A round speed controller, 66 mm across, is screwed under the aluminium base of a drone's motor. This part carries its heat into that base. Origin on the motor's axis; mm.

- Gap between board and base: 1.6.
- The bearing bore opens in the base's underside: 25 across, at the origin. No water may pass from it to the board.
- Three motor leads come down through a well of 8.5 x 19, centred at (25, 0), long side along y. They must pass, and the well must be sealed off all round. A rubber plug in the well closes it round each lead.
- Keep clear of two screw bosses, 7 across, at (0, ±28), and four stops, 5.4 across, on radius 31.5 at 45 degrees to the axes.
- The board draws 12.5 A in hover and 45 A for seconds.
- Must stay put while the board is offered up from below.
- 6,000 a year.

One soft sheet can do both jobs, conduct and seal, if it is squeezed wherever it lies between board and base. I use ceramic-filled silicone gap sheet, 2 mm thick; in the 1.6 mm gap it is squeezed by 20%, enough to follow both faces. One side is adhesive, so it hangs on the base during assembly.

A steel-rule die cuts the outline and the window in one stroke. The outline is a six-sided shape, 49.5 x 38 mm, that covers the bore completely and narrows toward the leads to stay clear of the stops. It ends 5.5 mm short of the screw bosses.

The window matches the well at 8.5 x 19 mm. Between it and the bore lie 8.25 mm of pad, and outside it 3.25 mm, so the well has a closed rim. The pad's two outer corners overhang the round board by 0.8 mm and are not squeezed there; the squeezed rim is still 2.85 mm wide at its narrowest. About 16 cm² of sheet remains, some 11 cm² of it against metal. Corners are rounded by 2.5 or 3 mm, which suits the bent rule.

The part in CadQuery (millimetres):

```python
"""Thermal pad. Carries the controller's heat to the motor base, and seals round the bearing's bore and the well of the motor leads."""

import cadquery as cq

THERMAL_T = 2
PHASE_X = 25
PHASE_PITCH = 6

THERMAL_PAD = [(-17, -19), (12, -19), (32.5, -11), (32.5, 11), (12, 19), (-17, 19)]

phase_well = (
    cq.Workplane("XY")
    .center(PHASE_X, 0)
    .rect(8.5, 2 * PHASE_PITCH + 7)
    .extrude(THERMAL_T)
    .edges("|Z")
    .fillet(2.5)
)

result = (
    cq.Workplane("XY")
    .polyline(THERMAL_PAD)
    .close()
    .extrude(THERMAL_T)
    .edges("|Z")
    .fillet(3)
    .cut(phase_well)
)
```
